A hob arbor needs a second bearing at its free end, which draws back for tool change. This housing carries it. Datum: the hob's axis at the hob's middle; y runs toward the spindle. Sizes in mm.

- Arbor journal: 25 across, y -178 to -130.
- Needle bearing 25 x 37 x 30 at y -175 to -145, fitted from the outer end; shaft seal 25 x 35 x 7 on the hob's side.
- Slide: its face lies 78 behind the axis and ends at y -270. From there to y -60 it has a dovetail slot, 16 deep, 80 wide at the mouth, 60° flanks.
- A cylinder moves the housing 125 outward through a plate on its outer end, at y -280. It pushes with 5.6 kN, 57 behind the slide's face.
- Keep within 90 either side of the axis at the slide.
- Load: 4 kN of cutting force x 215/285 = 3 kN, across the arbor.
- 4,500 rpm; dry chips.
- 60 a year.

The housing must be stiff when closed and still guided when drawn back. I mill it from one block of C45, so no joint lies between bearing and guide.

Nothing clamps the tenon in its slot, so its fit alone must hold the bearing. Milled to slide freely, with 0.04 mm on either side, it would let the bearing shift that far each way, and rock, before the flanks hold it. So I leave 0.1 mm on the tenon's flanks and on the foot's face. Both are then scraped to the slide, with the bearing in line with the spindle, until no more than 0.01 mm of play is left. The tenon ends 0.5 mm short of the slot's floor, so that the foot bears and not the tenon's end. Housing and slide then stay a pair.

The barrel is 110 mm across and 145 mm long. The dovetail tenon is 190 mm long and reaches 45 mm farther toward the spindle. Drawn back 125 mm, it still has 55 mm in the slide; without the extension only 10 mm would remain.

A sideways load of 3 kN acts 78 mm above the slide. The foot is 170 mm wide, so the dovetail has to hold down only 3 x 78/85 = 2.8 kN.

A web 96 mm wide joins foot and barrel. Its corners have 12.5 mm radii, for a 25 mm cutter that reaches halfway from each end.

The 37 mm bore ends at a shoulder for the bearing, followed by the 35 mm seal seat. Three grooves, 16 mm wide and 6 mm deep, were meant to give off the bearing's heat, but they add only about 1,100 mm² to the barrel's 32,000 mm², or 3.5%. They hardly cool it and could be left out; the model still has them. The outer end is tapped for a cap, six M6, and for the cylinder's plate, two M10.

The part in OpenSCAD (millimetres):

```openscad
// Outboard housing.

$fn = 96;
eps = 0.01;

PITCH = [[4, 0.7], [5, 0.8], [6, 1], [8, 1.25], [10, 1.5], [12, 1.75], [16, 2]];

WAY_FACE = -78;
SCRAPE = 0.1;  // left on the tenon's flanks and the foot's face, to be scraped to the slide
OUTBOARD_D = 110;
OUTBOARD_Y = [-280, -135];
NEEDLE_BEARING = [25, 37, 30];
ARBOR_END = -178;
DOVETAIL = [16, 40, 40 + 16 / tan(60)];  // deep, half wide at the mouth and at the floor
TENON_Y = [OUTBOARD_Y[0], OUTBOARD_Y[1] + 45];  // drawn back to free the arbor, the housing is still guided
OUTBOARD_CAP_SCREWS = [6, 20, 5];  // diameter, length, grip from under the head to the tapped piece
OUTBOARD_CAP_CIRCLE = 97;
TAB_SCREWS = [10, 25, 7];
TAB_SCREW_X = WAY_FACE + 2;
TAB_SCREW_Z = 26;

OUTBOARD_FACE = WAY_FACE - SCRAPE;
OUTBOARD_FOOT = [16, 85];  // its foot: thick, half wide
OUTBOARD_WEB = 48;
OUTBOARD_GROOVES = [-255, -215, -175];
TENON_GAP = 0.5;  // to the slot's floor, so that the foot bears
OUTBOARD_SEAL = [25, 35, 7];
OUTBOARD_FILLET = 12.5;
OUTBOARD_SEAT_END = ARBOR_END + NEEDLE_BEARING[2] + 3;

// The depth of a screw's hole in the tapped piece.
function tapped(screw) = screw[1] - screw[2] + 3 * lookup(screw[0], PITCH);

// An outline in x and z, extruded along y.
module prism(ys) {
    translate([0, ys[1], 0])
        rotate([90, 0, 0])
            linear_extrude(height = ys[1] - ys[0])
                children();
}

// A bore along y.
module bore(d, ys) {
    translate([0, ys[0], 0])
        rotate([-90, 0, 0])
            cylinder(d = d, h = ys[1] - ys[0]);
}

module tap(screw) {
    bore(screw[0], [OUTBOARD_Y[0] - eps, OUTBOARD_Y[0] + tapped(screw)]);
}

module stand() {
    translate([OUTBOARD_FACE, -OUTBOARD_FOOT[1]])
        square([OUTBOARD_FOOT[0], 2 * OUTBOARD_FOOT[1]]);
    translate([OUTBOARD_FACE, -OUTBOARD_WEB])
        square([-OUTBOARD_FACE, 2 * OUTBOARD_WEB]);
}

module barrel() {
    offset(r = -OUTBOARD_FILLET)
        offset(delta = OUTBOARD_FILLET) {
            circle(d = OUTBOARD_D, $fn = 180);
            stand();
        }
}

module tenon() {
    mouth = DOVETAIL[1] + SCRAPE / sin(60) + SCRAPE / tan(60);
    floor_half = DOVETAIL[2] + SCRAPE / sin(60) - TENON_GAP / tan(60);
    floor_x = WAY_FACE - DOVETAIL[0] + TENON_GAP;
    polygon([
        [OUTBOARD_FACE, -mouth],
        [OUTBOARD_FACE, mouth],
        [floor_x, floor_half],
        [floor_x, -floor_half]
    ]);
}

difference() {
    union() {
        prism(OUTBOARD_Y) {
            barrel();
            tenon();
        }
        prism(TENON_Y) tenon();
    }

    // needle bearing seat, then the seal's bore
    bore(NEEDLE_BEARING[1], [OUTBOARD_Y[0] - eps, OUTBOARD_SEAT_END]);
    bore(OUTBOARD_SEAL[1], [OUTBOARD_SEAT_END - 1, OUTBOARD_Y[1] + eps]);

    // three grooves across the barrel
    for (y = OUTBOARD_GROOVES)
        translate([-30, y - 8, OUTBOARD_D / 2 - 6])
            cube([60, 16, OUTBOARD_D / 2 + 6]);

    for (a = [0 : 60 : 300])
        rotate([0, a, 0])
            translate([OUTBOARD_CAP_CIRCLE / 2, 0, 0])
                tap(OUTBOARD_CAP_SCREWS);

    for (s = [-1, 1])
        translate([TAB_SCREW_X, 0, s * TAB_SCREW_Z])
            tap(TAB_SCREWS);
}
```
